Mains parts sit on an open U-shaped frame and a 65 W pump motor rises through its floor, and this piece must close the frame's two sides and top while letting their heat out by natural draught. The frame is 173.8 mm wide, but only 170.8 mm over the last 8 mm before its rear face, and 117.4 mm high; its floor runs 189 mm from the rear face to a front that leans back 4° and already carries a bezel, and M3 threads wait in the rear face at 79.5 mm either side of centre, 28.3 and 92.3 mm above the frame's underside. A support 148 mm wide stands below the frame, no screw may show from the front or sides, it must come off rearward for service, and the yearly need is 2,000.

Rearward removal suggests a hood: one sheet folded over the top and down both sides, 176 mm wide outside. It is 0.91 mm DC01 steel, turret-punched, folded and powder-coated. The turret suits it because the vents repeat one small slot.

All four screws sit at the rear, in flanges folded 14 mm inward. Toothed washers under their heads bite through the powder coat and join the hood to the earthed frame. At the front, a 7 mm wide tab on each side hooks under the frame with 0.7 mm of play and stops the sides from lifting. Each tab reaches 10 mm in and ends 4 mm short of the support, so the hood slides straight back once the screws are out. With only 0.2 mm of play, the frame's square lower edge would cut 0.09 mm into the inside of each tab's bend. Both tabs therefore sit 0.5 mm lower than the sides' lower edges, and the bends clear the frame by 0.17 mm.

Each side has two fields of 45 slots, one low and one 74.5 mm higher, so warm air leaves above and draws cool air in below. Both sides together open 73 cm². At 3.2 mm high, the slots keep fingers out. The front edges follow the 4° lean and stop 0.2 mm behind the bezel.

The model, in CadQuery:

```python
"""Cover, drawn where it sits on the machine: z = 0 is the bench, the frame's underside is z = FLOOR_Z and its rear face is y = HEAD_Y1 - THIN."""

import math
import cadquery as cq

THIN = 0.91
HEAVY = 1.52
PLATE_T = 2.66
PLAY = 0.2
GASKET_GAP = 1.5
DECK_Z = 420
PLATE_Z = DECK_Z + GASKET_GAP
PLATE_TOP = PLATE_Z + PLATE_T
SPACER_H = 20
FLOOR_Z = PLATE_TOP + SPACER_H + HEAVY
HEAD_W, HEAD_Y0, HEAD_Y1, HEAD_TOP, LEAN = 176, -22, 168, 564.5, 4
COVER_Z = FLOOR_Z - THIN - PLAY
VENT, VENT_PITCH, VENT_COUNT, VENT_Y, VENT_ZS = (12.7, 3.2), (16.2, 6.4), (9, 5), 82, (471, 545.5)
TAB_Y, TAB_W, TAB_L, TAB_DROP, RELIEF = -6.5, 7, 10, 0.5, 1.5
COVER_SCREWS = [(x, z) for x in (-79.5, 79.5) for z in (474, 538)]


def bent(plane, corner, end, t, length):
    """Sheet t thick, bent at its outer corner with legs reaching to end, and length long from the plane."""
    (x, y), (x_end, y_end) = corner, end
    u = math.copysign(t, y_end - y)
    return (
        plane.moveTo(x, y_end)
        .lineTo(x, y + 2 * u)
        .tangentArcPoint((-2 * t, -2 * u))
        .lineTo(x_end, y)
        .lineTo(x_end, y + u)
        .lineTo(x - 2 * t, y + u)
        .tangentArcPoint((t, u))
        .lineTo(x - t, y_end)
        .close()
        .extrude(length)
    )


side = HEAD_W / 2
shell = bent(cq.Workplane("XZ", origin=(0, HEAD_Y1 - 2 * THIN, 0)), (side, HEAD_TOP), (0, COVER_Z), THIN, 200)
relief = cq.Workplane("XY", origin=(0, TAB_Y, COVER_Z)).box(2 * HEAD_W, TAB_W + 2 * RELIEF, 5 * THIN)
# hooks under the frame, so much lower than the sides that its square edge clears the bend
tab = bent(
    cq.Workplane("XZ", origin=(0, TAB_Y + TAB_W / 2, 0)),
    (side, COVER_Z - TAB_DROP), (side - TAB_L, COVER_Z + 5), THIN, TAB_W,
)
flange = bent(
    cq.Workplane("XY", origin=(0, 0, COVER_Z)),
    (side, HEAD_Y1), (side - 14, HEAD_Y1 - 10), THIN, HEAD_TOP - 3 * THIN - COVER_Z,
)
cover = shell.cut(relief).union(tab).union(flange).mirror("YZ", union=True)

lean = math.tan(math.radians(LEAN))
edge = [(HEAD_Y0 + (z - FLOOR_Z) * lean + PLAY, z) for z in (COVER_Z, HEAD_TOP - 2 * THIN)]
front = (
    cq.Workplane("YZ")
    .polyline([(-50, COVER_Z), *edge, (edge[1][0], HEAD_TOP), (-50, HEAD_TOP)])
    .close()
    .extrude(HEAD_W, both=True)
)
cover = cover.cut(front)

for z in VENT_ZS:
    vents = (
        cq.Workplane("YZ", origin=(0, VENT_Y, z))
        .rarray(*VENT_PITCH, *VENT_COUNT)
        .rect(*VENT)
        .extrude(HEAD_W, both=True)
    )
    cover = cover.cut(vents)

screws = (
    cq.Workplane("XZ", origin=(0, HEAD_Y1, 0))
    .pushPoints(COVER_SCREWS)
    .circle(3.4 / 2)
    .extrude(2 * THIN)
)
result = cover.cut(screws)
```
